Each of a robot's two mop discs hangs on a spindle that turns with a gear and slides up through it. Heights are above the floor with the mop down. It rises 8 mm and can sink 1.2 mm.

The gear guides it in a 5.7 mm hole from z 38.5 to 44.5, and has a 10.5 mm bore from z 13.5 to 26.5. A 2.5 mm cross pin, 18 mm long, at z 16.1 brings the torque, 0.6 N m when stalled. A spring of 6.2 mm inside diameter pushes it down from z 18.4.

The disc comes off by hand. It has a 6.9 mm hexagon from z 8.6 to 13.8 with a magnet in its top. A lifting collar, 1.5 mm thick with a 4.2 mm hole, has its underside at z 50.6 and may be pushed up with 26 N. It is wet below. We need 600,000 a year.

The magnet needs steel to hold on to, and 600,000 a year suits cold heading. The stem is extruded, the cup upset and sunk, and the thread rolled. Only the cross hole is drilled. Nickel plating won't keep the wet end from rusting: the M4 thread has room for only some 5 µm of it, less gets into the socket and the cross hole, and the steel rusts at every pore and scratch. Before it is made, the steel must change to ferritic stainless 1.4016 (430), which can be cold headed, holds the magnet and needs no plating.

The cup is 10 mm across, to slide in the gear's bore. Its hexagon socket is 7 mm across flats and 5 mm deep, which leaves nearly 1 mm of wall at the corners. The cross hole lies midway between the socket's floor and the cup's top, with 1 mm of steel on each side. At 0.6 N m the pin pushes each half of the cup with about 0.6 / 0.0067 = 90 N, which is light for steel.

The cup's upper face is the spring's seat. Above it a 5.5 mm stem slides in the gear with 0.2 mm of play. It steps down to M4 at z 50.6, so the collar sits on a shoulder under a nut.

CAD program (OpenSCAD, mm):

```openscad
// Mop spindle. A stem that slides in the gear, a socket for the disc with the hole for the drive pin, and an M4 end for the collar.

$fn = 96;
eps = 0.01;

MOP_LIFT = 8;
SPINDLE_D = 5.5;
SOCKET_D = 10;
SOCKET_HEX = 7;
SOCKET_Z = 8.8;
SOCKET_FLOOR = 13.8;
SOCKET_TOP = 18.4;
SOCKET_CHAMFER = 0.4;
DRIVE_PIN = 2.5;
DRIVE_PIN_Z = (SOCKET_FLOOR + SOCKET_TOP) / 2;
MOP_DIP = 1.2;  // a crank lifts the collar; at its lowest it is this far below it, so that the floor takes the spring's force
CRANK_Z = 52.5;
CRANK_PIN = 3;
CRANK_THROW = (MOP_LIFT + MOP_DIP) / 2;
COLLAR_Z = CRANK_Z - CRANK_THROW + MOP_DIP + CRANK_PIN / 2;
COLLAR_D = 4;
SPINDLE_TOP = COLLAR_Z + 8;


module hexagon(flats) {
    circle(d = flats / cos(30), $fn = 6);
}

module body() {
    rotate_extrude()
        polygon([
            [0, SOCKET_Z],
            [SOCKET_D / 2 - SOCKET_CHAMFER, SOCKET_Z],
            [SOCKET_D / 2, SOCKET_Z + SOCKET_CHAMFER],
            [SOCKET_D / 2, SOCKET_TOP - SOCKET_CHAMFER],
            [SOCKET_D / 2 - SOCKET_CHAMFER, SOCKET_TOP],
            [SPINDLE_D / 2, SOCKET_TOP],
            [SPINDLE_D / 2, COLLAR_Z],
            [COLLAR_D / 2, COLLAR_Z],
            [COLLAR_D / 2, SPINDLE_TOP],
            [0, SPINDLE_TOP]
        ]);
}

difference() {
    body();

    // socket for the disc
    translate([0, 0, SOCKET_Z - eps])
        linear_extrude(SOCKET_FLOOR - SOCKET_Z + eps)
            hexagon(SOCKET_HEX);

    // drive pin
    translate([0, 0, DRIVE_PIN_Z])
        rotate([0, 90, 0])
            cylinder(d = DRIVE_PIN, h = 2 * SOCKET_D, center = true);
}
```
